- Gives a track's side guard two fixing points that lie behind the nearest frame arm.
- Datum: the arm's axis, with distances taken rearward and upward. The arm is 31.75 mm square and stops 9.5 mm short of the guard's inner face.
- The guard's two M6 screws are 37 and 67 mm behind the axis and 12 mm above it. The guard is 3 mm thick, its screws are 12 mm long, and no hand reaches behind.
- A coil spring 48 mm across runs rearward from the arm on the same level. Its side is 28 mm inside the guard's inner face, and it must stay free.
- The guard's top edge is 22 mm above the axis; nothing should show over it.
- Load: part of a 1 kg guard, and knocks from stones.
- Works in mud and salt water. 200 a year.

With no access behind the guard, the screws need threads in the tab itself. Plate of 9.53 mm fills the gap between arm and guard exactly. It gives an M6 screw 9 mm of thread, and a 12 mm screw through the guard ends just inside it.

The S355 blank is laser-cut, then drilled and tapped. Its front is a 42 mm high pad, which leaves about 5 mm round the arm's end for a weld. A tongue 18 mm high runs back to 76 mm behind the axis and carries both threads, each 9 mm from its edges.

The plate stays flat and passes outside the spring with 18 mm to spare. Its top edge is 21 mm above the axis, so the guard hides it. Only the threads are masked from the powder coat, and they are greased as the screws go in. The guard's seat keeps its coat, since bare steel would rust there in salt water.

CAD program (CadQuery, mm):

```python
"""Anchor tab. x = y = 0 is the rear arm's axis; it reaches back past the recoil spring to the side plate's screws."""

import cadquery as cq

PLATE_10 = 9.53
PIVOTS = {"rear": -196, "front": 240}
PIVOT_Z = 162
TENSION_Z = 263
ANCHOR_Y = 70
GUIDE_POST_Y = -393
TAB_YS = (18, 390)
SKIRT_PAIRS = [(GUIDE_POST_Y, TENSION_Z, 15), *[(y, PIVOT_Z, 15) for y in PIVOTS.values()], *[(y, 275, 30) for y in TAB_YS]]


y, z, apart = SKIRT_PAIRS[-2]
half, end, under_screws = 21, y - ANCHOR_Y - apart / 2 - 9, z - TENSION_Z - 9
inner_corner = (-2 * half, under_screws, PLATE_10 / 2)

result = (
    cq.Workplane("XY")
    .polyline([(half, -half), (half, half), (end, half), (end, under_screws), inner_corner[:2], (-half, -half)])
    .close()
    .extrude(PLATE_10)
    .edges("|Z")
    .filter(lambda e: (e.Center() - cq.Vector(*inner_corner)).Length > 1)
    .fillet(5)
    .edges("|Z")
    .edges(cq.selectors.NearestToPointSelector(inner_corner))
    .fillet(10)
    .faces(">Z")
    .workplane(origin=(0, 0, PLATE_10))
    .pushPoints([(y - ANCHOR_Y + way * apart / 2, z - TENSION_Z) for way in (1, -1)])
    .hole(6)
)
```
